Belts and motor ends stand out of both flat sides of a robot's forearm and need closing in. One shape should fit either side, so 500 are needed a year.

Datum: the wrist axis, on the forearm's side face; x toward the elbow, z across.
- The face has a round end of radius 34.8 about the datum. It widens in a long curve to z = ±42.2 at x = 185, and stops against a ring at x = 243 that stands 15.7 proud of the face.
- M3 threads: x = 74, z = ±32.5; 102, ±34.5; 146, ±36.7; 187, ±37.3; 230, ±37.3.
- A rubber gasket lies between, 1 mm thick, to be squeezed to 0.8.
- Moving parts reach 12.5 above the face.
- Keep out fingers and coarse dust (IP40). Knocks by hand only; often taken off for repairs.

A shallow, closed shell with ten screw points, at 500 a year from one shape, suits moulding in ABS. The skin is 2 mm. The outside stands 16 mm above the forearm's face, nearly flush with the ring, which leaves 14 mm inside and 1.5 mm over the moving parts. The side walls have 2° of draft, and the outer edge is rounded to 10 mm.

ABS creeps under a tight screw. Each hole therefore takes a steel sleeve 3 mm long, and the plastic around it is only 2.2 mm thick. The screw pulls the sleeve onto the forearm, and the remaining 0.8 mm is just the squeezed gasket. The screw bosses run into the side wall and have rounded roots. The cover is symmetrical about its length where it meets the forearm, so it fits both sides. A low round boss with four ears on the outside has no mechanical task.

CAD program (build123d, mm):

```python
"""Forearm cover, drawn in its place on the forearm. The brief's datum lies at x = -350, y = -35, z = 0, and the cover rises from the face toward -Y."""

import math
from functools import cache
from build123d import *

FOREARM = 350
WAYS = {"+X": Vector(1, 0, 0), "-X": Vector(-1, 0, 0), "+Y": Vector(0, 1, 0), "-Y": Vector(0, -1, 0), "+Z": Vector(0, 0, 1), "-Z": Vector(0, 0, -1)}


def polar(radius, angle, centre=(0, 0)):
    return centre[0] + radius * math.cos(math.radians(angle)), centre[1] + radius * math.sin(math.radians(angle))


def grid(us, vs, centre=(0, 0)):
    return [(centre[0] + u, centre[1] + v) for u in us for v in vs]


def frame(u0, u1, v0, v1, r):
    """A rounded rectangle as an outline: its four corner circles."""
    return [(u0 + r, v0 + r, r), (u1 - r, v0 + r, r), (u1 - r, v1 - r, r), (u0 + r, v1 - r, r)]


GASKET_T = 1
SQUEEZED = 0.8 * GASKET_T
COVER_SLEEVE = (4.5, 3.2, 3)  # each screw of an ABS cover tightens on a steel sleeve
FORE_ROOT = -107
FORE_HALF = 51
FORE_FACE = 35
FORE_DRAFT = 2
FORE_EDGE = 10
SKIN_T = 2
NOSE_R = 36
FORE_OUTLINE = [(-FOREARM, 0, NOSE_R), (-165, 1156.6, 1200), (-80, -23.5, 20), (-80, 23.5, 20), (-165, -1156.6, 1200)]
FORE_SCREWS = [(x, side * z) for x, z in ((-120, 37.3), (-163, 37.3), (-204, 36.7), (-248, 34.5), (-276, 32.5)) for side in (1, -1)]
FORE_RIM, FORE_SCREW_SEAT = FORE_FACE + SQUEEZED, FORE_FACE + COVER_SLEEVE[2]
BADGE_X, BADGE_R, BADGE_CORNER = -243, 24, 21


def spot(way, level, at=(0, 0)):
    u, v = at[:2]
    return Vector({"X": (level, u, v), "Y": (u, level, v), "Z": (u, v, level)}[way[1]])


def facing(way, level, at=(0, 0), turn=0):
    """The place of a round part whose z looks along way; its x lies along the first of the two other axes."""
    return Location(Plane(spot(way, level, at), x_dir=spot(way, 0, polar(1, turn)), z_dir=WAYS[way]))


def tangents(circles, inset=0.0):
    """An outline runs anticlockwise round circles (u, v, radius; negative for a hollow curve): each arc's start, middle and end."""
    circles = [(u, v, r - inset) for u, v, r in circles]
    normals = [math.degrees(math.atan2(b[1] - a[1], b[0] - a[0]) - math.acos((a[2] - b[2]) / math.dist(a[:2], b[:2]))) for a, b in zip(circles, circles[1:] + circles[:1])]
    arcs = []
    for (u, v, r), start, end in zip(circles, normals[-1:] + normals, normals):
        sweep = (end - start) % 360 - 360 * (r < 0)
        arcs.append([polar(r, start + sweep * part, (u, v)) for part in (0, 0.5, 1)])
    return arcs


def outline(way, level, circles, inset=0.0):
    """The face inside an outline, looking along way."""
    if len(circles) == 1:
        return Face(Wire.make_circle(circles[0][2] - inset, Plane(facing(way, level, circles[0]))))
    arcs = [[spot(way, level, p) for p in arc] for arc in tangents(circles, inset)]
    edges = [edge for arc, following in zip(arcs, arcs[1:] + arcs[:1]) for edge in (Edge.make_three_point_arc(*arc), Edge.make_line(arc[2], following[0]))]
    face = Face(Wire(edges))
    return face if face.normal_at().dot(WAYS[way]) > 0 else -face


def prism(way, start, end, circles, inset=0.0, draft=0.0, mode=Mode.ADD):
    """Extrudes an outline along way from one level to another."""
    return extrude(outline(way, start, circles, inset), amount=abs(end - start), taper=draft, mode=mode)


def parted(near, far, circles, inset=0.0, draft=1.5, mode=Mode.ADD):
    """Extrudes an outline both ways from the parting at y = 0, with draft."""
    with BuildPart() as halves:
        prism("-Y", 0, near, circles, inset, draft)
        prism("+Y", 0, far, circles, inset, draft)
    return add(halves.part, mode=mode)


def turned(profile, place=Location(), mode=Mode.ADD):
    """Revolves a profile of (radius, z) about the z of place."""
    section = Face(Wire.make_polygon([(r, 0, z) for r, z in profile]))
    return revolve(place * section, Axis(place), mode=mode)


@cache
def fore_blank(inset=0.0):
    """The whole forearm with its covers on, running on past its root."""
    with BuildPart() as blank:
        parted(inset - FORE_HALF, FORE_HALF - inset, FORE_OUTLINE, inset, FORE_DRAFT)
        fillet([edge for face in blank.faces().filter_by(Axis.Y) for edge in face.edges()], FORE_EDGE - inset)
    return blank.part


def screw_wells(way, level, points, floor, deep):
    """Drafted wells for the heads of a moulded cover's M3 screws, and the holes that grip their sleeves."""
    with BuildPart(mode=Mode.PRIVATE) as well:
        turned([(0, -floor), (COVER_SLEEVE[0] / 2 - 0.04, -floor), (COVER_SLEEVE[0] / 2, 0), (3, 0), (3 + deep * math.tan(math.radians(1)), deep), (0, deep)])
    with Locations(*[facing(way, level, at, 17) for at in points]):
        add(well.part, mode=Mode.SUBTRACT)


def off_rim(edges, way, rim):
    """Those of a cover's edges that rise from its rim, or lie above it."""
    return [edge for edge in edges if (edge @ 0.5 - spot(way, rim)).dot(WAYS[way]) > 0.01]


def rooted_boss(room, way, rim, top, circles, root):
    """Leaves a screw boss standing in a cover's room, and rounds its root."""
    prism(way, rim, top, circles, draft=-1, mode=Mode.SUBTRACT)
    fillet(off_rim(room.edges(Select.NEW), way, rim), root)


@cache
def fore_cover_skin():
    with BuildPart() as skin:
        add(fore_blank())
        prism("-Y", -FORE_RIM, -60, frame(-420, FORE_ROOT - 0.4, -70, 70, 5), draft=1, mode=Mode.INTERSECT)
        prism("-Y", 1 - FORE_HALF, -FORE_HALF - 0.6, [(BADGE_X, 0, BADGE_R + 0.5)], draft=20)
        for at in grid((-BADGE_CORNER, BADGE_CORNER), (-BADGE_CORNER, BADGE_CORNER), (BADGE_X, 0)):
            prism("-Y", 1 - FORE_HALF, -FORE_HALF - 0.6, [(*at, 3.8), ((at[0] + 2 * BADGE_X) / 3 + (at[0] - BADGE_X) / 4, at[1] * 7 / 12, 6)], draft=20)
            prism("-Y", -FORE_HALF, -FORE_HALF - 1.4, [(*at, 2.2)], draft=20)
    return skin.part


@cache
def fore_cover_room():
    with BuildPart() as room:
        add(fore_blank(SKIN_T))
        prism("-Y", -FORE_RIM, -60, frame(-420, FORE_ROOT - 0.4 - SKIN_T, -70, 70, 5), draft=1, mode=Mode.INTERSECT)
        fillet(off_rim(room.faces().sort_by(Axis.X)[-1].edges(), "-Y", -FORE_RIM), SKIN_T / 2)
        for x, z in FORE_SCREWS:
            rooted_boss(room, "-Y", -FORE_RIM, -FORE_HALF, [(x, z, 4.4), (x, z * 1.3, 4.4)], SKIN_T / 2)
    return room.part


with BuildPart() as cover:
    add(fore_cover_skin())
    add(fore_cover_room(), mode=Mode.SUBTRACT)
    screw_wells("-Y", -FORE_SCREW_SEAT, FORE_SCREWS, FORE_SCREW_SEAT - FORE_RIM, 14)

result = cover.part
```
